This is the deck of an animatronic face; most of the rest stands on it or hangs from it. One is needed. Positions are x to the right and y rearward from the middle of its front edge.

- It rests on two upright walls, 15 mm thick, whose outer faces are 136 apart. 4.2 mm screws go down into them at y = 20 and 70.
- Two servos are glued on top. Their cases are 22.8 x 12.2, centred at x = -44.3 and 33.7, y = 10, and must be located.
- A 15 mm post (x = 0, y = 8 to 84) and a 15 mm board across the full width (y = 84 to 99) stand on top, held by 3.5 mm countersunk screws from below.
- Underneath, a flat-topped mouth covers the middle back to y = 43.5. Its 2.9 mm screws enter 11 mm at x = ±12, y = 21.
- A servo block's screws enter at x = -20.5, y = 50.3 and 90.3.
- A lead clamp is screwed to the rear edge at x = ±30.5.
- The load is under 1 kg, indoors.

The shelf takes screws from above, below and behind, so it needs thickness more than strength. 15 mm plywood lets the 12 mm pilot holes from below stop 3 mm short of the top, and leaves 6.5 mm each side of a 2 mm pilot in the rear edge.

The outline is 136 x 99, flush with the walls' outer faces and the rear board's back. The router cuts outline, top holes and servo seats. The holes of the underside and the rear edge are drilled in a jig.

The seats are 1 mm deep with 0.25 mm play all round. They place each servo while its glue sets, which matters because its shaft is an eye's pan axis.

The four holes for the post and the rear board are countersunk. The front one, at y = 24, lies under the mouth, and a raised head there would hold the mouth off the shelf. The front edge also has a shallow upright flute.

The part in FreeCAD (millimetres):

```python
"""Shelf."""

import FreeCAD as App
import Part
from FreeCAD import Vector

PLY = 15
FRAME_W = 136
SHELF_D = 99
REAR_Y = SHELF_D - PLY
WALL_X = (FRAME_W - PLY) / 2
FLUTE_X, FLUTE_R, FLUTE_DEEP = 4, 3.5, 1.5  # the upright flute in the shelf's front edge
SEAT_DEEP, SEAT_PLAY = 1, 0.25  # seats that locate the glued servos
TOP_CLEAR = 4.5
TOP_SCREW_YS = (20, 70)
WOOD_D = 3.5
WOOD_CLEAR = 3.8
SMALL_PILOT = 2
SMALL_PILOT_DEEP = 12
POST_SCREW_YS = (24, 68)  # from under the shelf
REAR_SCREW_X = 40  # from under the shelf
SERVO_L, SERVO_W, SERVO_CORNER = 22.8, 12.2, 1
SERVO_UP, SERVO_DOWN, SERVO_END = 7, 17, 6.1
SERVO_MID = SERVO_END - SERVO_L / 2
COLLAR_H = 4.2
SPLINE_H = 3.2
COLLAR_TOP = SERVO_UP + COLLAR_H
SPLINE_TOP = COLLAR_TOP + SPLINE_H
HORN_FLOOR = 0.8
HORN_RECESS = 1
HORN_T = 1.5
HORN_TOP = SPLINE_TOP + HORN_FLOOR + HORN_RECESS
EYE_PITCH = 78
EYE_Y = 10
HINGE_Y = 35
GUM_SCREWS = [(-12, -14), (12, -14)]
BLOCK_SCREW_PITCH = 40
JAW_SERVO_X, JAW_SERVO_Y = HORN_T / 2 - HORN_TOP, 65  # behind the teeth
BLOCK_X, BLOCK_Y = JAW_SERVO_X + (SERVO_UP - SERVO_DOWN) / 2, JAW_SERVO_Y - SERVO_MID
PITCH = 2.54
CLAMP_SCREW_XS = (-12 * PITCH, 12 * PITCH)
PAN_SEATS = [(side * EYE_PITCH / 2 + SERVO_MID, EYE_Y) for side in (-1, 1)]
TOP_SCREWS = [(side * WALL_X, y) for side in (-1, 1) for y in TOP_SCREW_YS]
UNDER_SCREWS = [(0, y) for y in POST_SCREW_YS] + [(side * REAR_SCREW_X, REAR_Y + PLY / 2) for side in (-1, 1)]
BLOCK_SCREWS = [(0, side * BLOCK_SCREW_PITCH / 2) for side in (-1, 1)]
UNDER_PILOTS = [(x, HINGE_Y + y) for x, y in GUM_SCREWS] + [(BLOCK_X + x, BLOCK_Y + y) for x, y in BLOCK_SCREWS]

shelf = Part.makeBox(FRAME_W, SHELF_D, PLY, Vector(-FRAME_W / 2, 0, 0))
shelf = shelf.cut(Part.makeCylinder(FLUTE_R, PLY + 2, Vector(FLUTE_X, FLUTE_DEEP - FLUTE_R, -1)))

seat_l, seat_w = SERVO_L + 2 * SEAT_PLAY, SERVO_W + 2 * SEAT_PLAY
for x, y in PAN_SEATS:
    seat = Part.makeBox(seat_l, seat_w, SEAT_DEEP, Vector(x - seat_l / 2, y - seat_w / 2, PLY - SEAT_DEEP))
    uprights = [e for e in seat.Edges if e.BoundBox.ZLength > SEAT_DEEP / 2]
    shelf = shelf.cut(seat.makeFillet(SERVO_CORNER + SEAT_PLAY, uprights))

for x, y in TOP_SCREWS:
    shelf = shelf.cut(Part.makeCylinder(TOP_CLEAR / 2, PLY + 2, Vector(x, y, -1)))

for x, y in UNDER_SCREWS:
    shelf = shelf.cut(Part.makeCylinder(WOOD_CLEAR / 2, PLY + 2, Vector(x, y, -1)))
    # 90 degree countersink: as deep as its radius
    shelf = shelf.cut(Part.makeCone(WOOD_D, 0, WOOD_D, Vector(x, y, 0)))

for x, y in UNDER_PILOTS:
    shelf = shelf.cut(Part.makeCylinder(SMALL_PILOT / 2, SMALL_PILOT_DEEP, Vector(x, y, 0)))

for x in CLAMP_SCREW_XS:
    shelf = shelf.cut(
        Part.makeCylinder(SMALL_PILOT / 2, SMALL_PILOT_DEEP, Vector(x, SHELF_D, PLY / 2), Vector(0, -1, 0))
    )

result = shelf
Part.show(result)
```
